The electronics rack at the rear of a rover needs a top cover that also serves as a shelf, one a year. The rack is 348 × 442 mm. Taking its centre as the datum, eight M4 threads lie at ±37.5 and ±112.5 along the short side and ±209 along the long one, under spacers 8 mm across and 4 high, which stand in a foam gasket. On top stand a 0.4 kg radio, with two M4 threads in its base at 25, -125 and 25, -175, and an upright plate of 0.2 kg, whose foot has two M4 clearance holes at -108, -75 and -108, -147. Two lashing straps run across the long way and bear on the edges. The top should be smooth where hands and straps pass.

This is a flat 5052 sheet, laser cut to 360 × 452. It overhangs the rack by 6 and 5 mm, which keeps the straps off the rack's walls, and its corners are rounded to 8. The laser leaves its edges square and sharp just where hands and straps pass, so after cutting the upper edge is milled to a 1 mm radius all round, and the lower one is deburred.

The thickness follows from the screws. Heads must lie flush, and an M4 countersink is 2.5 mm deep, so in 2 mm sheet it would break through onto the spacer. I take 3 mm.

The radio has threads in its base, so its two 4.5 holes are plain and the screws come from below, before the lid goes on. The upright plate has clearance holes, so the lid needs threads there. Two 5.4 holes take self-clinching M4 nuts pressed in from underneath, because a tapped 3 mm sheet would give only four turns.

The countersinks and screw holes are drilled in a jig after cutting.

The model, in CadQuery:

```python
"""Rack lid. x (short side) and y run from the rack's centre, z up from the rack's underside: the lid lies at z = 318 to 321."""

import cadquery as cq

CLEAR = {2.5: 2.9, 3: 3.4, 4: 4.5, 5: 5.5, 6: 6.6, 8: 9, 10: 11, 12: 13.5}  # ISO 273, medium
CLINCH = {3: (4.2, 6.3, 1.5), 4: (5.4, 7.9, 2)}  # self-clinching nuts: hole, body, height
SUNK = 2.24  # ISO 10642: head across, in diameters


def pm(v, about=0):
    return (about - v, about + v)


def row(count, pitch, about=0):
    return [about + (k - (count - 1) / 2) * pitch for k in range(count)]


FOAM_GAP = 4
RACK = (348, 442, 314)
RACK_LID = (360, 452, 3)
RACK_TOP = RACK[2] + FOAM_GAP + RACK_LID[2]
RADIO_AT = (25, -150)
SHIELD_AT = (-130, -111)
RACK_LID_SCREWS = [(x, y) for x in row(4, 75) for y in pm(RACK[1] / 2 - 12)]
RADIO_SCREWS = [(RADIO_AT[0], y) for y in pm(25, RADIO_AT[1])]
SHIELD_SCREWS = [(SHIELD_AT[0] + 22, y) for y in pm(36, SHIELD_AT[1])]

lid = (
    cq.Workplane("XY", origin=(0, 0, RACK_TOP - RACK_LID[2]))
    .box(*RACK_LID, centered=(True, True, False))
    .edges("|Z")
    .fillet(8)
    .faces(">Z")
    .edges()
    .fillet(1)  # hands and straps pass here; the lower edge is deburred
)
lid = (
    lid.faces(">Z")
    .workplane(origin=(0, 0, RACK_TOP))
    .pushPoints(RACK_LID_SCREWS)
    .cskHole(CLEAR[4], SUNK * 4, 90)
    .pushPoints(RADIO_SCREWS)
    .hole(CLEAR[4])
    .pushPoints(SHIELD_SCREWS)
    .hole(CLINCH[4][0])
)

result = lid
```
